Design the floor of a small cargo bay in a drone.

- It carries a 2 kg case with a base of 300 x 250 mm, 59 N at 3 g.
- Datum: the middle of the bay, x sideways, y forward.
- It lies on two cross frames, 3 mm thick, at y ±180. Each has two posts, 14 mm wide, that rise past the floor at x ±68.
- Under it, on edge, run 3 mm bars: four stringers at x ±34 and ±102, and two deeper keel beams at x ±171.
- Two 20 mm webbing straps cross the bay at y ±92. They go round the floor's edges to the keel beams and mustn't slip along.
- The pod's skin leaves about 440 mm of width.
- Needed: 60 a year, as light as the case allows.

With a bar under it every 68 mm, the floor needn't be a plate at all. I make it a grid of 3 mm plywood, 360 x 376 mm, laser cut.

Fifteen windows of 60 x 104 mm remove about two thirds of the area. Between them stay 8 mm bars, each centred on a stringer, which takes the bending, and 12 mm cross bars. A 250 mm case always spans several of them; small loose things would fall through, so everything travels in the case.

The outer rails are 14 mm wide and lie on the keel beams. Each has two notches, 2 mm deep and 20.6 mm long, that keep the straps at y ±92. At the ends, four notches of 14.4 mm let the frames' posts through. They also locate the floor sideways while the glue sets. Corners in the windows have a 12 mm radius, so that no crack starts there.

CAD program (build123d, mm):

```python
"""Cargo floor. Its openings save weight; its outer rails lie on the keelsons, and are notched for the straps' eyes."""

from build123d import *

PLY = 3
SLOT = PLY + 0.2
FRAME_YS = {"rear": -500, "heel": -300, "aft bay": -170, "fore bay": 190, "front": 500}
FLOOR_WIDTH = 360
FLOOR_PITCH = 68
FLOOR_WINDOW = (60, 104)
POST_WIDTH = 14
CARGO_STRAP_Y = 92
STRAP_NOTCH = 2
STRAP = (20, 1.2)


def corners(width, depth):
    return [(x * width / 2, y * depth / 2) for x in (1, -1) for y in (1, -1)]


span = FRAME_YS["fore bay"] - FRAME_YS["aft bay"]
with BuildPart() as floor:
    with BuildSketch():
        RectangleRounded(FLOOR_WIDTH, span + 16, 10)
        with GridLocations(FLOOR_PITCH, FLOOR_WINDOW[1] + 12, 5, 3):
            RectangleRounded(*FLOOR_WINDOW, 12, mode=Mode.SUBTRACT)
        with Locations(corners(2 * FLOOR_PITCH, span - SLOT + 20)):  # for the frames' posts
            Rectangle(POST_WIDTH + 0.4, 20, mode=Mode.SUBTRACT)
        with Locations(corners(FLOOR_WIDTH, 2 * CARGO_STRAP_Y)):
            Rectangle(2 * STRAP_NOTCH, STRAP[0] + 0.6, mode=Mode.SUBTRACT)
    extrude(amount=PLY)

result = floor.part
```
